A sack gripper hangs from a robot's tool flange by this plate. Its weight counts against the robot's payload.

Origin on the wrist axis:
- Above: a Ø160 flange to ISO 9409-1-125-6-M10, with six M10 threads on Ø125, the first at 30°, and a Ø10 dowel at (62.5, 0) reaching 12 mm down.
- Through the middle: a centring tube with a Ø79.95 spigot, which comes from below, passes the plate and enters the flange's recess.
- Below: four pillars, Ø25, at (±95, ±40), tapped M10.
- A Ø12 steel pin, pressed in at (−103, 0), stands up as the target of the home switch.

Gripper and sack weigh 130 kg. Swinging adds 600 N sideways, 0.45 m lower, so a pillar pulls or pushes with up to 2 kN. 60 a year.

To save payload the plate is aluminium 6061-T6. It is sawn from flat bar, then bored, drilled and chamfered on the mill, which places the bore, dowel hole and screw holes together.

A pillar stands about 40 mm outside the flange's bolt circle, so 2 kN bends the plate with 80 N·m. On a strip 80 mm wide and 20 mm thick that is 15 MPa. The 20 mm also give the dowel and the pressed pin a good length.

The bore is Ø80, with a lead-in on the underside where the spigot enters. Ten Ø11 holes take M10 screws, six to the flange and four to the pillars. The 170 mm depth supports the whole Ø160 flange. The length is 250 mm, centred on the axis: along it, the pin and the pillars reach only 109 mm from the axis, which leaves 16 mm of metal outside the pin. The plate weighs 2.0 kg. At 500 mm long it would weigh 4.3 kg, and the extra 2.3 kg would carry nothing.

The part in CadQuery (millimetres):

```python
"""Top plate."""

import math
import cadquery as cq


def ring(count, pitch_d, start=0, centre=(0, 0)):
    """Points at even steps on a circle."""
    turns = [math.radians(start + 360 * k / count) for k in range(count)]
    return [(centre[0] + pitch_d / 2 * math.cos(a), centre[1] + pitch_d / 2 * math.sin(a)) for a in turns]


def corners(across, along, centre=(0, 0)):
    """The four corners of a rectangle."""
    return [(centre[0] + i * across / 2, centre[1] + j * along / 2) for i in (-1, 1) for j in (-1, 1)]


CLEAR = {3: 3.4, 4: 4.5, 5: 5.5, 6: 6.6, 8: 9, 10: 11, 12: 13.5, 16: 17.5}
LEAD_IN = 0.5  # chamfer on seats, spigots and turned edges
EDGE_BREAK = 0.4
FLAG_AT = (-103, 0)
TOOL_RECESS = 80
TOOL_SCREWS = ring(6, 125, 30)
TOOL_DOWEL = (62.5, 0)
PLATE_T = 20
TOP_PLATE = (250, 170)
PILLARS = corners(190, 80)


def make_top_plate():
    plate = (
        cq.Workplane("XY")
        .box(*TOP_PLATE, PLATE_T, centered=(True, True, False))
        .edges("#Z")
        .chamfer(EDGE_BREAK)
    )
    # A bored seat with its lead-in.
    plate = (
        plate.faces(">Z")
        .workplane(origin=(0, 0, PLATE_T))
        .hole(TOOL_RECESS)
        .faces("<Z")
        .edges("%CIRCLE")
        .chamfer(LEAD_IN)
    )
    return (
        plate.faces(">Z")
        .workplane(origin=(0, 0, PLATE_T))
        .tag("top")
        .pushPoints(TOOL_SCREWS + PILLARS)
        .hole(CLEAR[10])
        .workplaneFromTagged("top")
        .pushPoints([TOOL_DOWEL])
        .hole(10)
        .workplaneFromTagged("top")
        .pushPoints([FLAG_AT])
        .hole(12)
    )


result = make_top_plate()
```
